A robot's connector hood is screwed to a flat machined face, rim against metal. Motor and encoder lines end inside, so coolant must not creep under the rim.

The seal lies in a step along the rim's inner edge:
- step 3.5 mm wide and 1.6 mm deep, open toward the hood's inside;
- the hood's inside measures 128 × 143 mm, each corner cut off by 17 mm along both sides, and the eight resulting corners rounded to R10.

The hood comes off now and then for wiring, and the seal has to come away with it. Oil mist, 5 to 40 °C. We need 300 a year.

The rim seats on metal, so the step alone decides the squeeze. In a 1.6 mm step, 2 mm rubber is pressed by a fifth, enough to seal without holding the hood off its face.

The ring is 3.2 mm wide, which lets it drop into the 3.5 mm step. Squeezed rubber has to go somewhere: 3.2 × 2 = 6.4 mm² of section is more than the step's 5.6 mm², and the rest bulges toward the open inside.

The inner edge follows the hood's hollow, with its cut corners, so nothing hangs into the wiring. I choose NBR for the oil and laser-cut it from sheet, since such a narrow frame needs no tool at 300 a year. It is bonded in the step and so stays with the hood.

The model, in FreeCAD:

```python
"""Box gasket."""

import math
import FreeCAD as App
import Part
from FreeCAD import Vector

BOX_W = 140
BOX_H = 155
BOX_T, BOX_CORNER, BOX_INNER_R = 6, 17, 10
GASKET_W = 3.2
GASKET_T = 2


def box_hollow(grown=0):
    """The hood's inside, with a post for a screw left in each corner."""
    x, y, cut = BOX_W / 2 - BOX_T + grown, BOX_H / 2 - BOX_T + grown, BOX_CORNER + grown * (2 - math.sqrt(2))
    half = [(x, y - cut), (x - cut, y), (cut - x, y), (-x, y - cut)]
    corners = [Vector(u, v, 0) for u, v in half + [(-u, -v) for u, v in half]]
    solid = Part.Face(Part.makePolygon(corners + corners[:1])).extrude(Vector(0, 0, GASKET_T))
    upright = [e for e in solid.Edges if abs(e.Vertexes[0].Z - e.Vertexes[1].Z) > GASKET_T / 2]
    return solid.makeFillet(BOX_INNER_R + grown, upright)


gasket = box_hollow(GASKET_W).cut(box_hollow())

result = gasket
Part.show(result)
```
